Pairs of rods on a picking robot are pulled together by tension springs, and this part holds one spring's hook on a 4 mm pin that sticks out of a rod's end. Measured along the pin from the rod's side, there are 11.6 mm up to a retaining clip, and the part turns with its hook on a plastic bush, 5.5 mm outside and 8 mm long. The half-round hook is of 2.8 mm wire bent to 10.4 mm inside, pulls with 187 N, goes on from the side, and must be held square so that the rod cannot twist. It swings at every pick in a dry hall, without grease; 4,800 are needed a year.

With 4,800 a year, a small round part should drop finished from a bar lathe. Free-cutting brass C360 suits that, and does not rust against the hook.

The groove is 3 mm wide for 2.8 mm wire, and its walls rise 3 mm above the core, so the hook stands square and cannot tip. The core is 8 mm across, inside the hook's 10.4 mm bend, and leaves 1.3 mm of brass over the bush.

The groove's middle lies 7.2 mm from the inner end, so the 8 mm bush can sit centrally under the pull. The bush then sees 187 N / (4 x 8 mm²) = 5.8 MPa, little enough to run dry. The bore is 5.47 mm, so the bush presses in and turns with the spool.

The length is 11 mm, which leaves end play before the clip. An 8 mm stem faces the rod, and the outer rim has a 1 mm bevel.

The model, in CadQuery:

```python
"""Spool."""

import cadquery as cq

SPOOL_D, SPOOL_L, SPOOL_NOSE, SPOOL_STEM, SPOOL_CORE_D, SPOOL_GROOVE = 14, 11, 1, (8, 3), 8, (5.7, 8.7)  # the groove holds the hook square, so a rod cannot twist
SPOOL_BUSH = (5.5, 8)
GRIP = 0.03  # the bush is pressed into a bore that is smaller than its outside by this


def revolved(corners):
    """A body of revolution about z from its half section (radius, z)."""
    return cq.Workplane("XZ").polyline(corners).close().revolve(360, (0, 0, 0), (0, 1, 0))


stem, core, rim, (low, high) = SPOOL_STEM[0] / 2, SPOOL_CORE_D / 2, SPOOL_D / 2, SPOOL_GROOVE
spool = (
    revolved([(0, 0), (stem, 0), (stem, SPOOL_STEM[1]), (rim, SPOOL_STEM[1]), (rim, low), (core, low), (core, high), (rim, high),
              (rim, SPOOL_L - SPOOL_NOSE), (rim - SPOOL_NOSE, SPOOL_L), (0, SPOOL_L)])
    .faces(">Z").workplane()
    .hole(SPOOL_BUSH[0] - GRIP)
)

result = spool
```
